A 35 g satellite receiver with compass stands on an upright 6 mm stainless rod above one arm of a quadcopter, its base 121 mm over the arm's axis. This part joins the rod to the arm, a plain 30 mm aluminium tube that must not be drilled. A strap under the tube offers two M2.5 threads, 21 mm to either side of the axis. The rotors' imbalance shakes the arm at up to 100 Hz, so the joint must be stiff, must keep the compass's heading and must hold the rod even if one fastening fails. The shell's rubber collar leaves 25 mm on the inboard side; 400 a year.

Stiffness at the rod's foot decides this part, so I make clamp and socket from one piece: a 9 mm slice of 6061-T6, profiled from flat bar and drilled. At 400 a year that needs no tooling beyond a jig.

The upper half-ring has a 17.5 mm radius, 2.5 mm of metal over the tube. It stops 0.4 mm short of the tube's middle, so the two M2.5 screws in its ears pull it tight without touching the strap. The tube stays undrilled.

A boss 9 mm wide rises to 31 mm above the axis. The rod stands in it 14 mm deep, more than twice its diameter, in a 6.1 mm hole that leaves a thin film for glue. The hole stops 2 mm above the tube. An end mill cuts its bottom flat, as a drill's 118° point would leave less than 0.2 mm there.

A 2 mm cross hole, 5 mm above the rod's foot, takes a spring pin. It holds the rod and its heading if the glue lets go.

CAD program (FreeCAD, mm):

```python
"""Mast clamp. The origin lies on the arm's axis; Y points up, Z along the arm."""

import math
import FreeCAD as App
import Part
from FreeCAD import Vector

ARM_D = 30
CLEAR = {2: 2.4, 2.5: 2.9, 3: 3.4, 4: 4.5}
CLAMP_GAP = 0.4
MAST_CLAMP_T = 9
MAST_CLAMP_R = 17.5
MAST_SCREW_Y = 21
MAST_EAR = (24, 3.5)
MAST_FOOT, MAST_BOSS_TOP, MAST_L, MAST_HOLE = 17, 31, 102, 6.1
MAST_PIN_D = 2
MAST_PIN_IN = 5
MAST_PINS = (MAST_FOOT + MAST_PIN_IN, MAST_FOOT + MAST_L - MAST_PIN_IN)


def bore(piece, at, way, d, depth):
    """A round hole in the piece being built."""
    return piece.cut(Part.makeCylinder(d / 2, depth, Vector(*at), Vector(*way)))


boss = True
hole = CLEAR[2.5]
z0 = -MAST_CLAMP_T / 2

half = Part.makeCylinder(MAST_CLAMP_R, MAST_CLAMP_T, Vector(0, 0, z0))
half = half.fuse(Part.makeBox(2 * MAST_EAR[0], 2 * MAST_EAR[1], MAST_CLAMP_T,
                              Vector(-MAST_EAR[0], -MAST_EAR[1], z0)))
if boss:
    half = half.fuse(Part.makeBox(MAST_CLAMP_T, MAST_BOSS_TOP, MAST_CLAMP_T,
                                  Vector(-MAST_CLAMP_T / 2, 0, z0)))
half = half.removeSplitter()
corners = [e for e in half.Edges
           if isinstance(e.Curve, Part.Line)
           and abs(math.hypot(e.CenterOfMass.x, e.CenterOfMass.y) - MAST_CLAMP_R) < 0.01]
half = half.makeFillet(1.6, corners)
half = bore(half, (0, 0, -MAST_CLAMP_T), (0, 0, 1), ARM_D, 2 * MAST_CLAMP_T)
half = half.cut(Part.makeBox(4 * MAST_EAR[0], 50, 2 * MAST_CLAMP_T,
                             Vector(-2 * MAST_EAR[0], CLAMP_GAP - 50, -MAST_CLAMP_T)))

for x in (MAST_SCREW_Y, -MAST_SCREW_Y):
    half = bore(half, (x, 0, 0), (0, 1, 0), hole, MAST_EAR[1])
if boss:
    half = bore(half, (0, MAST_FOOT, 0), (0, 1, 0), MAST_HOLE, MAST_BOSS_TOP)
    half = bore(half, (0, MAST_PINS[0], -MAST_CLAMP_T), (0, 0, 1), MAST_PIN_D, 2 * MAST_CLAMP_T)

result = half
Part.show(result)
```
